- Spindle that holds a small ABS wheel beside an ABS beam on a toy robot's leg. The wheel turns; the spindle does not.
- Datum: the plane midway between beam and wheel.
- Beam, from −7.9 to −0.1 mm: a cross-shaped hole 4.9 mm across, with arms 1.78 mm wide at mid-depth. Two bumps, 4.7 mm apart, stand in it at −4.0 mm. This face has no counterbore.
- Wheel, from 0.1 to 7.9 mm: a 4.9 mm round hole, counterbored 6.2 × 0.8 mm in both faces.
- Load: up to 2.5 N on the wheel.
- Both go on by hand and the wheel comes off again. Nothing may project past either outer face.
- 60,000 a year; dry floors, no lubricant.

One end must lock and the other must be a bearing, so the part is half cross axle and half snap pin. Acetal suits both: it springs, and it slides dry on ABS.

The cross end is 4.8 mm over 1.8 mm arms, which the beam grips by 0.02 mm. A notch, 4.6 mm across at −4.0 mm, takes the beam's bumps. The end stops at −7.6 mm, 0.3 mm inside the beam's far face.

A collar, 6.0 mm across and 0.8 mm thick, stops on the beam and sits in the wheel's counterbore, with 0.2 mm left before its floor. The wheel runs on a smooth 4.8 mm pin. A 3.0 mm bore and a 1.6 mm slit let its 5.5 mm lip pass the hole and open behind it.

The mould is split along the part, with one core pin for the bore. The gate is in the end face of the cross, away from the wheel. The gate's scar is up to 0.2 mm high. On an end flush with the beam it would project by as much, which the brief forbids; 0.3 mm further in, it stays at least 0.1 mm inside the beam's face.

CAD program (build123d, mm):

```python
"""Axle pin."""

import functools
import math
from build123d import *

PITCH = 8
PLAY = 0.1  # each piece stays this far inside its grid cell
DRAFT = 0.6
SLOPE = math.tan(math.radians(DRAFT))
PIN_D, PIN_BORE, COLLAR_D, COLLAR_H = 4.8, 3.0, 6.0, 1.4  # the system's pin
LIP_D = 5.5
LIP_H = 0.8
SLIT_W = 1.6
SLIT_L = 6.4
RIB_D, RIB_L, RIB_REACH = 0.6, 4, 2.49  # friction ribs
AXLE_D = 4.8
AXLE_ARM = 1.8
DETENT_LAND = 0.5
DETENT_RAMP = 10
NOTCH_D = 4.6
GATE_ROOM = 0.3  # the cross ends this far inside the beam's far face, which keeps the gate's scar from projecting
UP = (Align.CENTER, Align.CENTER, Align.MIN)


def turned(*profile):
    """A solid of revolution about Z from (radius, z) points."""
    with BuildPart() as body:
        with BuildSketch(Plane.XZ):
            Polygon(*profile, align=None)
        revolve(axis=Axis.Z)
    return body.part


def ramp_run(rise, angle=DETENT_RAMP):
    return rise / math.tan(math.radians(angle))


def cross_bar(z0, z1, *seats):
    """A length of cross axle with chamfered ends, notched at each seat."""
    r, nose, land = AXLE_D / 2, 0.5, DETENT_LAND / 2 + PLAY
    mouth = land + ramp_run(r - NOTCH_D / 2)
    notches = [corner for z in sorted(seats) for corner in ((r, z - mouth), (NOTCH_D / 2, z - land), (NOTCH_D / 2, z + land), (r, z + mouth))]
    with BuildPart() as bar:
        with BuildSketch(Plane.XY.offset(z0)):
            Rectangle(AXLE_D + 1, AXLE_ARM)
            Rectangle(AXLE_ARM, AXLE_D + 1)
        extrude(amount=z1 - z0)
        add(turned((0, z0), (r - nose, z0), (r, z0 + nose), *notches, (r, z1 - nose), (r - nose, z1), (0, z1)), mode=Mode.INTERSECT)
    return bar.part


def pin_bore(layers):
    """The bore of a pin's end, from the collar's middle up."""
    length = layers * PITCH
    return turned((0, 0), (PIN_BORE / 2, 0), (PIN_BORE / 2 + SLOPE * length, length), (0, length))


@functools.cache
def pin_end(layers, ribs):
    """Half the collar on z = 0, and an end that passes so many beams and is slit only inside the last. Its lip is ramped both ways, so that it lets go again."""
    r, tip, ramp = PIN_D / 2, layers * PITCH - 1.5 * PLAY, (LIP_D - PIN_D) / 2
    lip = tip - LIP_H
    with BuildPart() as end:
        add(turned((0, 0), (COLLAR_D / 2, 0), (COLLAR_D / 2, COLLAR_H / 2), (r, COLLAR_H / 2),
                   (r, lip), (LIP_D / 2, lip + ramp), (LIP_D / 2, lip + ramp + 0.05), (r, tip), (0, tip)))
        if ribs:
            with Locations(*[(s * (RIB_REACH - RIB_D / 2), 0, (k + 0.5) * PITCH) for s in (-1, 1) for k in range(layers)]):
                Cylinder(RIB_D / 2, RIB_L)
        add(pin_bore(layers), mode=Mode.SUBTRACT)
        with BuildSketch(Plane.XZ):
            with Locations((0, tip)):
                SlotOverall(2 * SLIT_L, SLIT_W, rotation=90)
        extrude(amount=PIN_D, both=True, mode=Mode.SUBTRACT)
        with BuildSketch(Plane.XY.offset(lip - LIP_H)):  # the lip is oval, and round when squeezed
            Circle(COLLAR_D)
            SlotOverall(LIP_D + 0.02, PIN_D + 0.02, mode=Mode.SUBTRACT)
        extrude(amount=tip, mode=Mode.SUBTRACT)
    return end.part


with BuildPart() as part:
    add(pin_end(1, False))
    add(cross_bar(PLAY - PITCH + GATE_ROOM, 0.5, -PITCH / 2))
    with Locations((0, 0, -PLAY)):
        Cylinder(COLLAR_D / 2, COLLAR_H / 2 + PLAY, align=UP)

result = part.part
```
